Joins a friction hinge to the corner of a folding screen; each screen has two, left and right, so 6,000 are needed a year. Origin: on the hinge axis, at the root of the hinge's square end; x outward, y up the screen, z toward the user.

- Square end: 5.53 mm, x 0 to 11, to be a press fit. The hinge's bracket ends at x -0.5.
- Screen housing: starts at y 19.5; hollow from z -5.6 to 6.4; side wall's inner face at x 17.0, powder-coated.
- The display module begins at y 49.2.
- Screw holes in the housing: two of 3.8 mm in its back at x 6, y 27 and 43; one M3 countersunk in its side at y 42, z 0.
- The housing is slid down over both arms at once, and its width varies by half a millimetre. To suit it, the left hinge can slide 1 mm each way along x, and is tightened only after the housing is screwed to both arms.
- Load: 9 N m about the axis, when someone pushes the open screen against its stop.

The arm must pass 9 N m from a small square into a thin housing, so it is steel. Its head is offset sideways from the hinge, which would waste bar stock. Investment casting gives the shape, and only the threads and the square are cut afterwards.

The body is 11.5 mm wide, to hold the whole square, and 11.2 deep. Around the square hole 9 N m gives roughly 45 MPa. The 5.5 mm hole is broached for a press fit. The depth leaves 0.8 mm of play in the housing, whose back lies flat on the arm.

From y 21 the head widens to x 16.2, 0.8 mm short of the side wall. Its last 2.5 mm taper by 1 mm a side, so the housing finds both arms easily. Only a raised seat round the side screw, 0.7 mm high, comes close to the wall, so the rest doesn't scrape the coating.

The section is symmetrical about the axis and the two back threads go right through, so the same piece, turned over, fits the left side.

The model, in FreeCAD:

```python
"""Hinge arm, on the right side. Here x counts from the screen's middle: the brief's x 0 is at ARM_IN."""

import math

import FreeCAD as App
import Part
from FreeCAD import Vector

SHEET = 1
ARM_IN, ARM_OUT, ARM_END = 198.5, 210, 48.5
SQUARE = 5.5
ARM_SCREWS = [(204.5, 27), (204.5, 43)]
ARM_PLAY = 0.8
ARM_LEAD = 2.5
LID_SET = ARM_PLAY / 2  # the lid's back lies on the arms, so its middle stands before the axis
LID_X = 217.7
LID_HALF = 7
SHOULDER = 19.5
LID_IN, BEZEL_X = LID_HALF - SHEET, LID_X - SHEET - 0.2
SCREEN_Y = 176.5
LID_SCREW_Y = (42, SCREEN_Y - 50, SCREEN_Y + 50)


def make_arm_casting():
    """The hinge arm before it is drilled; turned over, it serves the left side."""
    half, wall, head_end = LID_IN - LID_SET, BEZEL_X - SHEET - ARM_PLAY, ARM_END - ARM_LEAD
    a, b = Vector(ARM_IN, 0, -half), Vector(ARM_IN, 30, -half)
    c, d = Vector(ARM_IN, 30, half), Vector(ARM_IN, 0, half)
    outline = Part.Wire([
        Part.LineSegment(a, b).toShape(),
        Part.Arc(b, Vector(ARM_IN, 30 + half, 0), c).toShape(),
        Part.LineSegment(c, d).toShape(),
        Part.Arc(d, Vector(ARM_IN, -half, 0), a).toShape(),
    ])
    arm = Part.Face(outline).extrude(Vector(ARM_OUT - ARM_IN, 0, 0))
    arm = arm.makeFillet(2, [e for e in arm.Edges if e.BoundBox.XMin > ARM_OUT - 0.01])

    # its head lies in the lid's corner
    head_start = SHOULDER + 1.5
    head = Part.makeBox(
        wall - ARM_IN, head_end - head_start, 2 * half, Vector(ARM_IN, head_start, -half)
    )
    inset = ARM_LEAD * math.tan(math.radians(22))
    lead = Part.makeWedge(
        ARM_IN, head_end, -half, -half + inset, ARM_IN + inset,
        wall, ARM_END, half, half - inset, wall - inset,
    )
    # seat that the side screw draws onto the coated flange
    seat = Part.makeCone(
        3.8, 2.6, ARM_PLAY - 0.1, Vector(wall, LID_SCREW_Y[0], 0), Vector(1, 0, 0)
    )
    return arm.multiFuse([head, lead, seat]).removeSplitter()


side = Vector(BEZEL_X - SHEET - 0.1, LID_SCREW_Y[0], 0)
square = Part.makeBox(
    ARM_OUT - ARM_IN, SQUARE, SQUARE, Vector(ARM_IN, -SQUARE / 2, -SQUARE / 2)
)
screws = [Part.makeCylinder(3 / 2, 2 * LID_IN, Vector(x, y, -LID_IN)) for x, y in ARM_SCREWS]

result = make_arm_casting().cut(square)
for screw in screws:
    result = result.cut(screw)
result = result.cut(Part.makeCylinder(3 / 2, 4.5, side, Vector(-1, 0, 0)))
result = result.cut(Part.makeCylinder(2.5 / 2, 6, side, Vector(-1, 0, 0)))
result = result.removeSplitter()

Part.show(result)
```
